Two driven wheels of a small floor robot sit in a turret that swivels endlessly; this is its upper half, with the pivot. Heights are from the floor, lengths from the upright pivot axis. The pivot turns in two ball bearings, 10 × 15 × 4 mm, at 26.6 to 30.6 and 32.4 to 36.4 mm, and a standard 10 mm circlip must keep it in. Above 26.6 the bearings' housing is in the way, and a shaft's collar turns at 39.0. That shaft, 2.96 mm thick, comes down the axis into a bush, 6 mm across, from 23.9 to 27.9. The axle lies at 14 mm in two 6 mm bushes, 15.4 to 19.4 mm out, with hubs from 19.5. A crown wheel of 15 mm diameter runs inside, up to 10.5 mm out. The lower half meets it at 14 mm, with screws 15.6 mm ahead and behind. A leaning hand puts 100 N down the pivot. Splashes reach it; 200,000 a year.

Pivot, gear housing and axle seats have to stay in line, so one ABS moulding holds all three. It splits from the lower half at the axle's height, and the axle is simply laid in.

The neck is 10.03 mm across, a light press in the bearings. An 11.4 mm shoulder carries the lower inner ring, whose 0.15 mm chamfers leave a face from 10.3 to 11.1 mm: 100 N on 13.4 mm² is 7.5 MPa, far below the 40 MPa or so at which ABS yields. A groove 1.1 mm wide lies 0.15 mm above the upper bearing for the circlip. Above the groove the neck is slightly thinner, so the bearing slips on. The groove is an undercut, so two slides form the neck.

The shaft's bush has a seat 0.03 mm tight, and the way above it narrows to 3.4 mm at the top.

Below, a box of 26.4 by 22.6 mm with 2 mm walls covers the gears. Half-round arms reach out to 19.1 mm over the axle's bushes, with ribs on top, because the wheels push up there. Two bosses take the screws and reach 0.8 mm into the lower half.

CAD program (CadQuery, mm):

```python
"""Turret top."""

import math
import cadquery as cq

WALL, DRAFT, LEAST_DRAFT = 2, 1, 0.6
LEAD = 0.3  # lead-in of bores and spigots
CORNER, ROOT = WALL / 2, 0.6  # inside radii: between walls, and at the roots of ribs, bosses and thin walls
PLAY = 0.15  # a side, between mouldings
BOSS_D = 5.5
PILOT_D = 2.05
SEAT_DEEP = 0.8
END_PLAY = 0.2
OUTPUT_Z = 39.9
SEAT_PRESS = 0.03  # between ABS and a bush or a bearing's bore: 10 MPa of hoop stress at most
BUSH_D = 6
BUSH_L = 4
BUSH_SEAT_D = 10
SHAFT_WAY_D = 3.4
COLLAR_H = 0.9
AXLE_Z = 14
TRACK = 48
HUB_L = 9
BEVEL_END = 9.8
TURRET_TOP = 25.9
TURRET_W = 26.4
TURRET_L = 22.6
TURRET_SCREW_Y = 15.6
NECK_D = 10
BEARING_W = 4
INNER_RING_D = 11.4
LOWER_BEARING_Z, UPPER_BEARING_Z = 26.6, 32.4
NECK_TOP = OUTPUT_Z - COLLAR_H - END_PLAY / 2
CIRCLIP_GROOVE_D = 9.6
CIRCLIP_T = 1
CIRCLIP_Z = UPPER_BEARING_Z + BEARING_W + PLAY
HUB_FACE = (TRACK - HUB_L) / 2
AXLE_BUSH_X = HUB_FACE - END_PLAY / 2 - BUSH_L
TURRET_SEAT_Z, TURRET_BUSH_Z = AXLE_Z - SEAT_DEEP, AXLE_Z + BEVEL_END + END_PLAY / 2


def lean(height, draft=DRAFT):
    return abs(height) * math.tan(math.radians(draft))


def turned(*corners):
    """A body of revolution about Z, from the corners (r, z) of its section."""
    return cq.Workplane("XZ").polyline(corners).close().revolve(360, (0, 0, 0), (0, 1, 0))


def drafted(outline, root, tip, draft=DRAFT):
    """The outline at height root, drawn up to height tip and narrowing on the way."""
    return cq.Workplane("XY", origin=(0, 0, root)).placeSketch(outline).extrude(tip - root, taper=draft)


def rib(length, root, tip, thick):
    """A rib along X, centred on the Z axis."""
    return drafted(cq.Sketch().rect(length, thick + lean(tip - root)), root, tip, DRAFT / 2)


def post(d, root, tip, draft=DRAFT):
    """A round post, d across at its chamfered tip."""
    back = math.copysign(LEAD, root - tip)
    return turned((0, root), (d / 2 + lean(tip - root, draft), root), (d / 2, tip + back), (d / 2 - LEAD, tip), (0, tip))


def bore(d, mouth, end, draft=0):
    """A cored hole with a lead-in at its mouth, d across at its far end."""
    wide = d / 2 + lean(end - mouth, draft)
    return turned((0, mouth), (wide + LEAD, mouth), (wide, mouth + math.copysign(LEAD, end - mouth)), (d / 2, end), (0, end))


def pilot(mouth, end, d=PILOT_D):
    """The hole for a tapping screw: d across at half its depth, with just the draft that frees its core pin."""
    return bore(d - lean(end - mouth, LEAST_DRAFT), mouth, end, LEAST_DRAFT)


def shaft_way(low):
    """The room of an upright shaft, from its lower bush up to the face that carries its collar."""
    return turned((0, low), (SHAFT_WAY_D / 2 + lean(NECK_TOP - low, LEAST_DRAFT), low), (SHAFT_WAY_D / 2, NECK_TOP), (0, NECK_TOP))


TURRET_SCREWS = [(0, -TURRET_SCREW_Y), (0, TURRET_SCREW_Y)]


def turret_outline(inset):
    return cq.Sketch().rect(TURRET_W - 2 * inset, TURRET_L - 2 * inset).vertices().fillet(3.5 - inset)


def along_axle(d, start, end):
    return cq.Workplane("YZ", origin=(start, 0, AXLE_Z)).circle(d / 2).extrude(end - start)


def axle_way():
    """The axle's room, and the split seats of its two bushes."""
    way = along_axle(SHAFT_WAY_D + 0.6, -HUB_FACE, HUB_FACE)
    for side in (-1, 1):
        way = way.union(along_axle(BUSH_D - SEAT_PRESS, side * AXLE_BUSH_X, side * HUB_FACE))
    return way


roof, seat, arm = TURRET_TOP - WALL, TURRET_SEAT_Z, HUB_FACE - 0.4
top = (
    cq.Workplane("YZ", origin=(-arm, 0, AXLE_Z))
    .moveTo(BUSH_SEAT_D / 2, 0)
    .threePointArc((0, BUSH_SEAT_D / 2), (-BUSH_SEAT_D / 2, 0))
    .close()
    .extrude(2 * arm)
    .union(rib(2 * (arm - 0.5), AXLE_Z + BUSH_D / 2, AXLE_Z + 9, 1.6))
    .union(drafted(turret_outline(0), AXLE_Z, TURRET_TOP))
)
top = top.faces(">Z").edges().fillet(2.5)
for x, y in TURRET_SCREWS:
    top = top.union(post(BOSS_D, AXLE_Z, AXLE_Z + 7.5).translate((x, y, 0)))
    top = top.union(post(BOSS_D, AXLE_Z, seat).translate((x, y, 0)))
top = top.union(rib(2 * (TURRET_SCREW_Y - 1.5), AXLE_Z, AXLE_Z + 7, 1.6).rotate((0, 0, 0), (0, 0, 1), 90))
for x, y in TURRET_SCREWS:
    top = top.cut(pilot(seat, AXLE_Z + 6.2).translate((x, y, 0)))
top = top.cut(drafted(turret_outline(WALL), AXLE_Z, roof))
top = top.faces(cq.selectors.NearestToPointSelector((0, 0, roof))).edges().fillet(CORNER)
top = top.cut(axle_way())

# The neck, with a shoulder for the lower bearing's inner ring and a groove for the circlip
r, shoulder, groove, over = (NECK_D + SEAT_PRESS) / 2, INNER_RING_D / 2, CIRCLIP_GROOVE_D / 2, CIRCLIP_Z + CIRCLIP_T + 0.1
top = top.union(
    turned((0, TURRET_TOP), (shoulder, TURRET_TOP), (shoulder, LOWER_BEARING_Z), (r, LOWER_BEARING_Z), (r, CIRCLIP_Z), (groove, CIRCLIP_Z), (groove, over),
           (r - 0.04, over), (r - 0.04, NECK_TOP - LEAD), (r - 0.04 - LEAD, NECK_TOP), (0, NECK_TOP))
)
neck_root = cq.selectors.BoxSelector(
    (-shoulder - 0.2, -shoulder - 0.2, TURRET_TOP - 0.1),
    (shoulder + 0.2, shoulder + 0.2, TURRET_TOP + 0.1),
    boundingbox=True,
)
top = top.edges(neck_root).fillet(ROOT)
top = top.cut(bore(BUSH_D - SEAT_PRESS, TURRET_BUSH_Z, TURRET_BUSH_Z + BUSH_L))
top = top.cut(shaft_way(TURRET_BUSH_Z + BUSH_L))

result = top
```
